Design the upper of two hinged levers that a thumb and finger squeeze to connect a data jack's wires. Measure from the centre of the jack's face, y rearward, z up.

It turns in 2.6 mm holes at y 16.6, z 7.9, open outward from x ±5.5 to ±7.2; a ridge at x ±6.5 must be snapped over. It pushes a wire cap forward with up to 100 N, on flats at x ±5.6 to ±7 that end at z 5.4, y 24.8 when shut. The panel latch and the hinge knuckles, up to y 18.9 and x ±7.2, need open space above z 7.9. On each side of the jack, from x ±7.25 to ±8.5, a plate ends at y 13.7, and a tab on it runs on to y 15.9, narrowing from z ±3.55 to ±2.3; the lever must clear both.

The lower lever meets it at z 0 as far back as y 31.2; behind that the lower lever's edge slopes down to z -2.45 at its rear face, y 33.4. Two spring hooks rise from that lever at y 30.6, reach out to x ±6.9 and pull down at z 2.2 on faces raked 12°; a small screwdriver must be able to free them. A 6.35 mm cable leaves along the axis, with a tie's head on top. Width limit 19 mm. V-0, 1,000,000 a year.

The squeeze is a matter of lever arms: the push on the cap must sit close to the pivot and the thumb far from it. Press blocks 1.4 mm thick meet the cap at y 24.8. As the levers shut, their push runs along y, so its arm is its depth below the pivot: 2.5 mm, at the top of the cap's flats. While the levers are open, the tilted blocks push forward and down, along a line that passes further below the pivot, so the arm is longer. The thumb presses down, and the roof runs back to y 33.4, 16.8 mm behind the pivot. Three grip ribs cross the roof. The blocks join the cheeks, which carry the load to the studs.

Each stud is 2.4 mm thick and 1.2 mm long, and reaches 0.3 mm past the ridge. At 50 N, acting about 0.7 mm from the cheek, it sees 26 MPa, which suits PC-ABS V0.

I want a plain two-plate mould in spite of the catches inside. Pins through two 1.5 mm square holes in the roof form the catches' raked faces, and the same holes admit the screwdriver. The cheeks are drafted 0.5°.

The roof is cut away to y 19.4 for latch and knuckles. The rear wall straddles the cable with a 9.8 mm slot that rises to z 7.5, above the tie's head.

CAD program (CadQuery, mm):

```python
"""Upper cover."""

from math import radians, tan
import cadquery as cq

DRAFT = 0.5
LEAN = tan(radians(DRAFT))
WALL = 1.1
PLAY = 0.1
FIT = 0.2  # between two mouldings, where a catch must still click in or a piece still slide
HALF_W = 8.5
TAB_ROOT, TAB_END = (13.7, 3.55), (15.9, 2.3)
PIVOT_Y = 16.6
PIVOT_Z = 7.9
PIVOT_D = 2.6
PAD_X = 5.6
PAD_Y = 24.8
ROOF_Z, COVER_R, SEAM, SEAM_GAP = 10.6, 0.5, 0.05, 0.15
CHEEK_X = HALF_W - WALL
CHEEK_BEVEL, CUTOUT_Y, REAR_Y = 1.9, 19.4, 33.4
STEP_Y, STEP_Z = 31.2, 2.35  # the seam steps down at the rear
BULGE_Z = 4.7
SKIRT_Y = 35.9
SKIRT_Z = -7.3
GRIP_Y, GRIP_PITCH, GRIP_L, GRIP_W, GRIP_H = 25.6, 2.2, 13.4, 1.2, 0.25
CORE_HOLE, CORE_HOLE_X, CORE_HOLE_Y = 1.5, 6.75, 30.6
STUD_D, STUD_X, PRESS_T = PIVOT_D - FIT, 6.2, 1.4
HOOK_X, HOOK_Z, HOOK_BITE, HOOK_W, HOOK_RAKE = 6.6, 2, 0.6, 1.2, 12  # raked so that a pull draws the hooks in
FORK_W, FORK_Z = 9.8, 7.5  # cable entry, with room for the strap and the head of the installer's 2.5 tie
TIE_END = 37.2
AXIS_Z = ROOF_Z + GRIP_H


def downward(z):
    return cq.Workplane(cq.Plane(origin=(0, 0, z), xDir=(-1, 0, 0), normal=(0, 0, -1)))


def outline(*corners):
    """A polygon; a third number rounds that corner."""
    points = [cq.Vector(c[0], c[1], 0) for c in corners]
    sketch = cq.Sketch().face(cq.Wire.makePolygon(points, close=True))
    for u, v, r in (c for c in corners if len(c) == 3):
        sketch = sketch.vertices(cq.selectors.NearestToPointSelector((u, v, 0))).fillet(r).reset()
    return sketch


def left_and_right(half):
    return [*half, *[(-u, v, *r) for u, v, *r in reversed(half) if u]]


CHEEK_Y = TAB_ROOT[0] + SEAM_GAP
CHEEK_FOOT = [(TAB_END[0] + SEAM_GAP, SEAM), (TAB_END[0] + SEAM_GAP, TAB_END[1] + PLAY), (CHEEK_Y, TAB_ROOT[1] + PLAY)]
CHEEK = [*CHEEK_FOOT, (CHEEK_Y + 0.05, ROOF_Z - CHEEK_BEVEL, 1.2), (CHEEK_Y + CHEEK_BEVEL, ROOF_Z, 1.2)]
UPPER_SEAM = [(SKIRT_Y + 0.07, SKIRT_Z), (REAR_Y + 0.2, SKIRT_Z), (REAR_Y + SEAM_GAP, -STEP_Z), (STEP_Y + PLAY, SEAM)]
UPPER_REAR = [(REAR_Y - 0.06, ROOF_Z, 1.4), (REAR_Y, BULGE_Z, 2), (SKIRT_Y, 0, 6)]
UPPER_INSIDE = [(REAR_Y - WALL - 0.06, ROOF_Z - WALL, 0.6), (REAR_Y - WALL, BULGE_Z - 0.3, 3), (SKIRT_Y - WALL, -0.3, 5), (SKIRT_Y - WALL + 0.1, -ROOF_Z)]


def drafted(corners, half):
    """A side view drawn across the width, which is 2 x half at the seam and narrows toward the roof."""
    foot, top = half + AXIS_Z * LEAN, half - AXIS_Z * LEAN
    width = (
        cq.Workplane("XZ")
        .polyline([(-foot, -AXIS_Z), (foot, -AXIS_Z), (top, AXIS_Z), (-top, AXIS_Z)])
        .close()
        .extrude(-TIE_END)
    )
    return (
        cq.Workplane("YZ", origin=(-half - 1, 0, 0))
        .placeSketch(outline(*corners))
        .extrude(2 * (half + 1))
        .intersect(width)
    )


def cover_room(inside):
    return (
        drafted([(0, -ROOF_Z), (0, ROOF_Z - WALL), *inside], CHEEK_X)
        .faces("<X or >X")
        .edges()
        .filter(lambda e: e.Center().y > PLAY and e.Center().z > PLAY - ROOF_Z)
        .fillet(COVER_R)
    )


def cutout():
    """Where the roof leaves room for the latch and the knuckles."""
    x = CHEEK_X - PIVOT_Z * LEAN
    return (
        cq.Workplane("XY", origin=(0, 0, PIVOT_Z))
        .placeSketch(outline(*left_and_right([(x, 0), (x, CUTOUT_Y, COVER_R)])))
        .extrude(AXIS_Z - PIVOT_Z)
    )


def core_pins(z):
    """The square holes, through which the mould forms the hooks' faces about height z and a screwdriver frees them."""
    return (
        downward(ROOF_Z)
        .pushPoints([(CORE_HOLE_X, CORE_HOLE_Y), (-CORE_HOLE_X, CORE_HOLE_Y)])
        .rect(CORE_HOLE, CORE_HOLE)
        .extrude(ROOF_Z - z + FIT, taper=DRAFT)
    )


def cover_shell(rear, seam, inside):
    def on_seam(e):
        return all(any(abs(v.Y - y) + abs(v.Z - z) < 0.01 for y, z in CHEEK_FOOT + seam) for v in e.Vertices())

    shell = (
        drafted([*CHEEK, *rear, *seam], HALF_W)
        .faces("<X or >X")
        .edges()
        .filter(lambda e: not on_seam(e))
        .fillet(COVER_R)
        .cut(cover_room(inside))
        .cut(cutout())
    )
    # grip ribs
    ribs = (
        cq.Workplane("XY", origin=(0, GRIP_Y, ROOF_Z))
        .rarray(1, GRIP_PITCH, 1, 3)
        .slot2D(GRIP_L, GRIP_W)
        .extrude(GRIP_H, taper=40)
    )
    # press blocks, which meet those of the other cover
    press_end = CHEEK_X + 0.3
    press_x, press_y = (PAD_X + press_end) / 2, PAD_Y + PRESS_T / 2
    blocks = (
        downward(ROOF_Z - WALL)
        .pushPoints([(press_x, press_y), (-press_x, press_y)])
        .rect(press_end - PAD_X, PRESS_T)
        .extrude(ROOF_Z - WALL, taper=DRAFT)
    )
    shell = shell.union(ribs).union(blocks)
    for x in (STUD_X, -CHEEK_X):  # pivot studs
        stud = cq.Workplane("YZ", origin=(x, PIVOT_Y, PIVOT_Z)).circle(STUD_D / 2).extrude(CHEEK_X - STUD_X)
        shell = shell.union(stud)
    return shell


def cable_fork():
    """The upper cover's rear wall straddles the cable."""
    return (
        cq.Workplane("XZ", origin=(0, REAR_Y - 2, 0))
        .placeSketch(outline(*left_and_right([(FORK_W / 2 + (ROOF_Z + FORK_Z) * LEAN, -ROOF_Z), (FORK_W / 2, FORK_Z, 2.5)])))
        .extrude(-10)
    )


def raked(x, z):
    """Height at x of a hook's or a catch's face that lies at z in the middle of the bite, in the upper cover's frame."""
    return z - (x - HOOK_X) * tan(radians(HOOK_RAKE))


tip, root = HOOK_X - HOOK_BITE / 2, CHEEK_X + PLAY
cover = (
    cover_shell(UPPER_REAR, UPPER_SEAM, UPPER_INSIDE)
    .cut(cable_fork())
    .cut(core_pins(HOOK_Z))
)
for s in (1, -1):  # catches
    catch = (
        cq.Workplane("XZ", origin=(0, CORE_HOLE_Y - HOOK_W / 2, 0))
        .polyline([
            (s * tip, raked(tip, HOOK_Z)),
            (s * root, raked(root, HOOK_Z)),
            (s * root, SEAM),
            (s * (tip + HOOK_BITE), SEAM),
            (s * tip, HOOK_Z - HOOK_BITE),
        ])
        .close()
        .extrude(-HOOK_W)
    )
    cover = cover.union(catch)

result = cover
```
